Needed: the ratchet that indexes a tape feeder's sprocket; 3,000 a year. One step moves the tape 4 mm at a radius of 19.1 mm, which is 12 degrees, and ten steps must give 40 ±0.2 mm.

Datum is the shaft, 7.97 mm in diameter, on which the wheel turns. The sprocket lies against one face. It has 30 teeth and three 2 mm rivet holes at a radius of 8.5 mm, at 30, 150 and 270 degrees from a tooth. The ratchet's driving faces must line up with the sprocket's teeth. A swinging lever moves 0.2 mm from the other face.

Two hardened pawls, 1.5 mm thick, work at a radius of 14.8 mm and push almost along the tangent, clockwise as seen from the sprocket's side. The feed pawl draws back 15.5 degrees, then drives with up to 44 N, four times a second. The shaft leaves the ratchet 1.6 mm of axial room. Light grease, dry air.

Thirty teeth give the 12 degree step directly. The feed pawl's 15.5 degrees then pass one tooth and stay well short of the 24 that would reach a second.

The driving faces are radial, nearly square to the pawls' push. They run from a radius of 14.8 mm at the root to 16.7 at the tip, and a long slope behind each lifts the pawl over. At the root a tooth is 2 x 3.14 x 14.8/30 = 3.1 mm wide, so 44 N is little for it.

Wear and pitch matter more. A pitch error grows by 19.1/14.8 = 1.3 at the tape. The wheel is therefore laser-cut from O1 with stock on the teeth, which are milled before it is hardened to 58 HRC. Roots are rounded 0.55, so a 1 mm cutter fits.

Faces and the 8 mm bore are ground. At 1.5 mm thick it keeps 0.1 of end play. The rivet holes are countersunk on the lever's side, where there is no room for heads.

CAD program (CadQuery, mm):

```python
"""Ratchet."""

from math import cos, hypot, radians, sin
import cadquery as cq

T = 1.5  # thickness
AXLE_D = 8
STUD_D = 2
TEETH = 30
ROOT_R = 0.55
TIP_R = 0.15
RATCHET_ROOT, RATCHET_TIP, WHEEL_RIVET_R = 14.8, 16.7, 8.5
SINK = 0.5


def polar(r, angle):
    return r * cos(radians(angle)), r * sin(radians(angle))


def radius_at(edge):
    """Distance of an upright edge from the wheel's axis."""
    return hypot(edge.Center().x, edge.Center().y)


RATCHET_TEETH = [polar(r, 360 * k / TEETH) for k in range(TEETH) for r in (RATCHET_TIP, RATCHET_ROOT)]
WHEEL_RIVETS = [polar(WHEEL_RIVET_R, a) for a in (30, 150, 270)]
MID_TOOTH = (RATCHET_ROOT + RATCHET_TIP) / 2

ratchet = (
    cq.Workplane("XY")
    .polyline(RATCHET_TEETH)
    .close()
    .extrude(T)
    .edges("|Z")
    .filter(lambda e: radius_at(e) > MID_TOOTH)
    .fillet(TIP_R)
    .edges("|Z")
    .filter(lambda e: radius_at(e) < MID_TOOTH)
    .fillet(ROOT_R)
    .faces(">Z")
    .workplane(origin=(0, 0, 0))
    .hole(AXLE_D)
)

# Holes countersunk from below for a flush rivet tail; YX looks down, with x and y swapped.
ratchet = (
    ratchet.copyWorkplane(cq.Workplane("YX"))
    .pushPoints([(y, x) for x, y in WHEEL_RIVETS])
    .cskHole(STUD_D, STUD_D + 2 * SINK, 90)
)

result = ratchet
```
